- Carries an inspection camera over a tape and lets the fitter aim it: sliding moves the view along the tape, turning moves it across.
- The rod lies level, parallel to the tape. Datum: the camera's optical axis.
- Camera bracket: 28 mm wide, centred on the datum, with an 8 mm reamed bore right through. It stays fixed on the rod.
- Slit clamp on the machine's column: 26 mm wide, its middle 44 mm from the datum, also with an 8 mm reamed bore right through. It is loosened by hand for aiming.
- The camera must be able to move 5 mm away from the clamp with the clamp still gripping over its full width.
- Camera, lens and bracket weigh about 0.2 kg; the optical axis lies 24.5 mm in front of the rod.
- Indoor air, no coolant. One per machine, 60 machines a year.

Both bores are 8 mm, so the rod is ground 8 mm bar, used as it comes. It is only faced to length and given 0.5 mm chamfers, which lead it into the reamed holes.

The length of 77 mm adds up from its neighbours: 28 mm in the bracket, 17 mm between bracket and clamp, 26 mm in the clamp and 6 mm beyond. Of those last 6 mm, 5 mm are the travel for aiming; without them, every shift away from the clamp would shorten its grip. The sixth is for the end chamfer: on a 76 mm rod, with the camera moved out by the full 5 mm, the chamfer would lie inside the clamp, which would then grip over 25.5 mm of its 26 mm. The extra millimetre clears the 0.5 mm chamfer and leaves 0.5 mm for the tolerance on length.

The rod is round over its whole length, with no flat or shoulder, so it can be clamped at any angle.

Load decides nothing here. With the camera moved out by those 5 mm, its 2 N act 36 mm from the clamp's face: 72 N mm on a section modulus of 50 mm³ is 1.4 MPa.

Stainless steel 303 needs no plating, which would add to the diameter and spoil the sliding fit, and it cuts easily.

The part in OpenSCAD (millimetres):

```openscad
// Camera rod, drawn upright: the origin is its end in the camera bracket, z runs towards the clamp,
// and the camera's optical axis is level with z = 14.

$fn = 96;

camera_rod = [8, 77];  // diameter, length
edge = 0.5;

// A rod about z, upward from the origin, with chamfered ends.
module turned(diameter, length, edge) {
    r = diameter / 2;
    rotate_extrude()
        polygon([
            [0, 0],
            [r - edge, 0],
            [r, edge],
            [r, length - edge],
            [r - edge, length],
            [0, length]
        ]);
}

turned(camera_rod[0], camera_rod[1], edge);
```
